Below a lift motor's brake an encoder has to be held square to the shaft, in air, 300 times a year. Three M4 screws on a 66 mm circle, at 90, 210 and 330 degrees, come up through this piece, then through spacing sleeves of 8 mm outside diameter and the brake; the shaft passing through is 8 mm thick, and the encoder, 38 mm across and 17 g, hangs underneath on two M3 × 8 screws at 0 and 180 degrees, 46 mm apart, through lugs 3 mm thick. Card frames leave a space 146 mm across at this height, and 110 mm between their flanges further down.

The encoder weighs next to nothing, so the plate only has to be flat, stiff under three screw heads and thick enough for threads. A disc of 5 mm 5052 sheet, laser cut, gives all three. The M3 screws have 5 mm left after the lugs, and the threads go right through, so their whole length is used without nuts.

The disc is 80 mm across, which leaves 3.5 mm of metal outside the 7 mm heads of the M4 screws and stays far inside the free space. The M4 holes are 4.5 mm, so the encoder can be centred on its shaft before the screws are tightened.

The 12 mm centre hole clears the 8 mm shaft by 2 mm all round. Only the two threads need a second operation, in a jig.

CAD program (build123d, mm):

```python
"""Encoder plate."""

import math
from build123d import *

PITCH = {2.5: 0.45, 3: 0.5, 4: 0.7, 5: 0.8, 6: 1, 8: 1.25}
CLEARANCE = {2.5: 2.9, 3: 3.4, 4: 4.5, 5: 5.5, 6: 6.6}
BRAKE_SHAFT_D = 10
BRAKE_D = 76
BRAKE_PCD = 66
ENCODER_PLATE_T = 5
ENCODER_PITCH = 46
UP = (Align.CENTER, Align.CENTER, Align.MIN)
DOWN = (Align.CENTER, Align.CENTER, Align.MAX)
CENTRE = [(0, 0)]


def polar(r, angle):
    return r * math.cos(math.radians(angle)), r * math.sin(math.radians(angle))


def circle_of(d, count, start=0):
    return [polar(d / 2, start + 360 * k / count) for k in range(count)]


def grid(xs, ys):
    return [(x, y) for x in xs for y in ys]


def both(v):
    return -v, v


def below(z, points):
    """Places on a face that looks down."""
    return [Pos(x, y, z) * Rot(180, 0, 0) for x, y in points]


def bore(places, d, depth, lead_in=0):
    with Locations(*places):
        Cylinder(d / 2, depth, align=DOWN, mode=Mode.SUBTRACT)
        if lead_in:
            Cone(d / 2, d / 2 + lead_in, lead_in, align=DOWN, mode=Mode.SUBTRACT)


def tap(places, m, depth, through=False):
    """A thread at its major diameter; a blind one has the tap drill's run-out behind it."""
    bore(places, m, depth)
    if not through:
        bore(places, round(m - PITCH[m], 2), depth + 1.6 * PITCH[m])


BRAKE_SCREWS = circle_of(BRAKE_PCD, 3, 90)
ENCODER_SCREWS = grid(both(ENCODER_PITCH / 2), [0])

with BuildPart() as plate:
    Cylinder(BRAKE_D / 2 + 2, ENCODER_PLATE_T, align=UP)
    bore(below(0, CENTRE), BRAKE_SHAFT_D + 2, ENCODER_PLATE_T)
    bore(below(0, BRAKE_SCREWS), CLEARANCE[4], ENCODER_PLATE_T)
    tap(below(0, ENCODER_SCREWS), 3, ENCODER_PLATE_T, through=True)

result = plate.part
```
